- A folded sawhorse is carried by a grip on its side. Two of these join the grip to the beam, and let it lie over when released.
- Datum: the hinge on the beam, a steel curl with a 3.2 mm bore, 20.5 mm long, its axis 3.1 mm off the beam's side.
- The grip ends in an identical curl, parallel to the first. The grip's inside stands 2.5 mm beyond that curl's axis.
- Both curls are closed round this piece in assembly, and it must never slip out.
- Fingers need at least 22 mm between beam and grip.
- The beam's side is 35 mm high; nothing may stand above or below it.
- Load: 85 N, pulling the two curls apart.
- 100,000 a year, painted, used outdoors.

A closed rectangle of wire hinges in both curls and needs no pins. The long sides turn in the bores, and the corners keep it from sliding out endways.

The wire is 2.5 mm, which leaves 0.7 mm in the bore for paint and free turning. Between the axes it reaches 19.5 mm; with 3.1 and 2.5 mm at the ends, the fingers get 25 mm. The rectangle is 26 mm high on its centre line, so it goes round a 20.5 mm curl with room for the bends, and stays within the beam's 35 mm.

The inside bend radius is one wire diameter, which mild steel takes easily. Four bends on a wire bender make it. The two ends meet with a 0.5 mm gap in the middle of one long side. That side lies in the beam's curl, which hides the gap and holds both ends in line, so no weld is needed. Each cross wire carries about 42 N, or 9 MPa in tension. Bending counts for more: the curl's end bears 2.75 mm inside the cross wire's centre line, which puts up to 117 N·mm on the corner, or 76 MPa. Together that is about 85 MPa, and mild steel yields at 235 MPa.

The model, in CadQuery:

```python
"""Handle link. Origin in the middle of the side that turns in the beam's curl, where the wire's ends meet."""

import cadquery as cq

LINK_D, LINK_REACH, LINK_H, LINK_R = 2.5, 19.5, 26, 3.75
LINK_GAP = 0.5

h = LINK_H / 2
path = (
    cq.Workplane("XZ")
    .moveTo(0, LINK_GAP / 2)
    .lineTo(0, h - LINK_R)
    .tangentArcPoint((LINK_R, LINK_R))
    .lineTo(LINK_REACH - LINK_R, h)
    .tangentArcPoint((LINK_R, -LINK_R))
    .lineTo(LINK_REACH, -h + LINK_R)
    .tangentArcPoint((-LINK_R, -LINK_R))
    .lineTo(LINK_R, -h)
    .tangentArcPoint((-LINK_R, LINK_R))
    .lineTo(0, -LINK_GAP / 2)
)

link = cq.Workplane("XY").workplane(offset=LINK_GAP / 2).circle(LINK_D / 2).sweep(path)

result = link
```
